- Last gear of a robot's forearm roll: it turns the hollow forearm tube.
- Torque: 1,260 N m rated, 2,150 N m peak, both ways.
- Datum: the face of a spacer on the tube, 136 mm across, which the wheel is pushed against. Heights run toward the lock nut.
- Tube: journal 120 mm from 0 to 45; two opposite keys, 14 wide, standing 3.5 proud, from 3 to 48.
- Lock nut: 150 mm across, bears at 51.
- Driving pinion: module 3, 15 teeth, shifted +0.35, 174 mm away, from 6 to 60.
- Room: bore 312 mm, from 5 to 61. Another gear reaches to 81 mm from the tube's axis, up to height 4.
- Oil bath. Teeth can be hobbed but not ground. It must come off for repair.
- 1,500 a year.

With the pinion and centre distance given, the wheel has 101 teeth, shifted −0.35. It is 306.9 mm across and 50 mm wide.

The tooth flanks stay as hobbed, so distortion must be small. 42CrMo4 is induction-hardened at the teeth only, and each tooth is thinned by 0.06 mm to leave room for movement.

The bore is 0.09 mm under the journal. With a friction of 0.12 that press carries an estimated 2,600 N m, above the 2,150 N m peak, so the two keys only back it up. Three M12 threads take a puller.

A 150 mm hub reaches 8 mm past the teeth to the spacer, which keeps the rim 4 mm clear of the neighbouring gear. On the other side a 156 mm recess lets the nut sink in by 7 mm.

Nine 40 mm holes save about 4 kg and leave nearly 19 mm of rim under the teeth.

The part in build123d (millimetres):

```python
"""Roll wheel. The spacer's face, height 0 in the brief, lies on z = -209, and the lock nut is toward -z."""

import math
from collections import namedtuple
from build123d import *

Holes = namedtuple("Holes", "side level spots d depth thread thread_depth sink reamed place", defaults=(0, 0, None, False, Location()))
Round = namedtuple("Round", "outside bores chamfer", defaults=((), 0.5))
Teeth = namedtuple("Teeth", "module count start end shift backlash", defaults=(0, 0.05))
PITCH = {3: 0.5, 4: 0.7, 5: 0.8, 6: 1, 8: 1.25, 10: 1.5, 12: 1.75, 16: 2, 20: 1.5, 24: 3}
TAP_DRILL = {3: 2.5, 4: 3.3, 5: 4.2, 6: 5, 8: 6.8, 10: 8.5, 12: 10.2, 16: 14, 20: 18.5, 24: 21}
DRILL_POINT = 0.6  # its slope, at 118 degrees


class Bearing(namedtuple("Bearing", "bore outside width")):
    journal = property(lambda self: self.bore + (GRIP if self.bore > 50 else GRIP / 2))  # k5, or m5 over 50
    seat = property(lambda self: self.outside - (2 * GRIP if self.outside > 100 else GRIP))  # N7


class Key(namedtuple("Key", "width height length sunk")):
    def seat(self, shaft, level):
        return Plane((shaft / 2 - self.sunk, 0, level), x_dir=(0, 1, 0), z_dir=(1, 0, 0))

    def way_top(self, shaft):
        return shaft / 2 - self.sunk + self.height + 0.3


def polar(radius, angle, centre=(0, 0)):
    return centre[0] + radius * math.cos(math.radians(angle)), centre[1] + radius * math.sin(math.radians(angle))


def circle(diameter, count, centre=(0, 0)):
    """A bolt circle that straddles the axes."""
    return [polar(diameter / 2, (k + 0.5) * 360 / count, centre) for k in range(count)]


def facing(side, level, spot=(0, 0)):
    """The plane that faces that side ("-Y") at that level, with its origin at the spot."""
    k = "XYZ".index(side[1])
    origin, normal = list(spot), [0, 0, 0]
    origin.insert(k, level)
    normal[k] = 1 if side[0] == "+" else -1
    return Plane(origin, x_dir=(0, 1, 0) if k == 0 else (1, 0, 0), z_dir=normal)


def tapped(side, level, spots, size, depth, drilled=None):
    return Holes(side, level, spots, TAP_DRILL[size], drilled or depth + math.ceil(3 * PITCH[size]), size, depth)


def tip(teeth):
    return round(teeth.module * (teeth.count + 2 + 2 * teeth.shift), 2)


SHIFT = 0.35  # of the module, on pinions with under 17 teeth
GRIP = 0.02  # on a bearing's ring
WHEEL_4_TEETH = Teeth(3, 101, -267, -217, -SHIFT, 0.02)
REAR_BEARING = Bearing(120, 165, 29)
WHEEL_4_BORE = REAR_BEARING.bore - 0.09
NUT_FACE = WHEEL_4_TEETH.start + 7
KEY = Key(14, 9, 45, 5.5)  # DIN 6885
WHEEL_4_HUB = WHEEL_4_TEETH.end + 8
WHEEL_4 = Round([WHEEL_4_TEETH.start, (tip(WHEEL_4_TEETH), WHEEL_4_TEETH.end), (150, WHEEL_4_HUB)],
                [[WHEEL_4_TEETH.start, (156, NUT_FACE), (WHEEL_4_BORE, WHEEL_4_HUB)]])
WHEEL_4_SPOTS, WHEEL_4_WIDTH = circle(216, 12), WHEEL_4_TEETH.end - WHEEL_4_TEETH.start
WHEEL_4_TAPS = tapped("-Z", WHEEL_4_TEETH.start, WHEEL_4_SPOTS[::4], 12, 24)  # for a puller
WHEEL_4_HOLES = Holes("-Z", WHEEL_4_TEETH.start, [spot for spot in WHEEL_4_SPOTS if spot not in WHEEL_4_TAPS.spots], 40, WHEEL_4_WIDTH + 1)
KEY_SEAT = KEY.seat(REAR_BEARING.bore, (NUT_FACE + WHEEL_4_HUB) / 2)
KEY_SEATS = [Rot(0, 0, angle) * KEY_SEAT.location for angle in (0, 180)]


def mouths(holes, lift=0):
    return [holes.place * facing(holes.side, holes.level, spot).offset(lift).location for spot in holes.spots]


def outline(points):
    """A polygon; a point with a third number is rounded to that radius."""
    with BuildSketch() as sketch:
        Polygon(*[p[:2] for p in points], align=None)
        for p in points:
            if len(p) > 2:
                fillet(sketch.vertices().sort_by_distance((*p[:2], 0))[0], p[2])
    return sketch.sketch.face()


def revolved(points, plane=Plane.XY):
    """An outline of (radius, height), revolved about the plane's normal."""
    with BuildPart() as body:
        revolve(Plane.XZ * outline(points), Axis.Z)
    return plane * body.part


def profile(shape):
    """The closed (radius, height) outline of a turned shape, with its outer corners chamfered."""
    def stairs(steps):
        heights = [steps[0], *(z for _, z in steps[1:])]
        return [(d / 2, z) for k, (d, _) in enumerate(steps[1:]) for z in heights[k:k + 2]]

    outer = stairs(shape.outside)
    low, high = outer[0][1], outer[-1][1]
    inner = [p for bore in shape.bores for p in stairs(bore)]
    if not inner:
        inner = [(0, low), (0, high)]
    elif inner[-1][1] < high:
        inner += [(0, inner[-1][1]), (0, high)]
    ring, points = [Vector(p) for p in outer + inner[::-1]], []
    for before, here, after in zip(ring[-1:] + ring, ring, ring[1:] + ring[:1]):
        come, go = here - before, after - here
        if here.X and come.cross(go).Z > 0 and min(come.length, go.length) > 1.2 * shape.chamfer:
            points += [here - come.normalized() * shape.chamfer, here + go.normalized() * shape.chamfer]
        else:
            points.append(here)
    return [(p.X, p.Y) for p in points]


def drill(*hole_groups):
    """Cuts holes in the part being built: threads at their major diameter, with the drill's point below."""
    for holes in hole_groups:
        r, depth = holes.d / 2, holes.depth
        if holes.thread:
            steps = [(holes.thread / 2, 0.5), (holes.thread / 2, -holes.thread_depth), (r, -holes.thread_depth)]
        elif holes.sink:
            steps = [(holes.sink[0] / 2, 0.5), (holes.sink[0] / 2, -holes.sink[1]), (r, -holes.sink[1])]
        else:
            steps, depth = [(r, 0.5)], depth + holes.reamed
        tool = revolved([(0, 0.5), *steps, (r, -depth), (0, -depth - DRILL_POINT * r)])
        with Locations(*mouths(holes)):
            add(tool, mode=Mode.SUBTRACT)


def cut_teeth(teeth):
    """Cuts involute tooth gaps, 20 degrees, with a tooth on +x."""
    m, pressure = teeth.module, math.radians(20)
    pitch = m * teeth.count / 2
    base, root, beyond = pitch * math.cos(pressure), pitch + (teeth.shift - 1.25) * m, pitch + (teeth.shift + 1.1) * m
    width = math.pi / 2 + teeth.backlash - 2 * teeth.shift * math.tan(pressure)

    def flank(radius, side):
        roll = math.acos(min(base / radius, 1))
        half = width / teeth.count - (math.tan(pressure) - pressure) + (math.tan(roll) - roll)
        return polar(radius, side * math.degrees(half))

    start = max(base, root)
    radii = [start + (beyond - start) * (k / 5) ** 1.5 for k in range(6)]
    with BuildSketch() as gap:
        with BuildLine():
            for side in (-1, 1):
                Spline(*[flank(r, side) for r in radii])
                if root < base:
                    Line(flank(root, side), flank(base, side))
            Line(flank(root, -1), flank(root, 1))
            Polyline(flank(beyond, -1), (beyond + m, 0), flank(beyond, 1))
        make_face()
        if root < base:
            fillet(gap.vertices().group_by(Axis.X)[0], 0.95 * min(flank(root, 1)[1], base - root))
    cutter = Solid.extrude(Pos(0, 0, teeth.start) * gap.sketch.face(), (0, 0, teeth.end - teeth.start))
    with PolarLocations(0, teeth.count, 180 / teeth.count):
        add(cutter, mode=Mode.SUBTRACT)


def cut_keyways(key, hub, count=1):
    start, (shaft, end) = hub
    with Locations((0, 0, start)), PolarLocations(0, count):
        Box(key.way_top(shaft), key.width, end - start, align=(Align.MIN, Align.CENTER, Align.MIN), mode=Mode.SUBTRACT)


def lathe_piece(shape, *hole_groups, teeth=None):
    with BuildPart() as piece:
        with BuildSketch(Plane.XZ):
            Polygon(*profile(shape), align=None)
        revolve(axis=Axis.Z)
        if teeth:
            cut_teeth(teeth)
        drill(*hole_groups)
    return piece.part


with BuildPart() as wheel:
    add(lathe_piece(WHEEL_4, WHEEL_4_TAPS, WHEEL_4_HOLES, teeth=WHEEL_4_TEETH))
    cut_keyways(KEY, [NUT_FACE, (WHEEL_4_BORE, WHEEL_4_HUB)], len(KEY_SEATS))

result = wheel.part
```
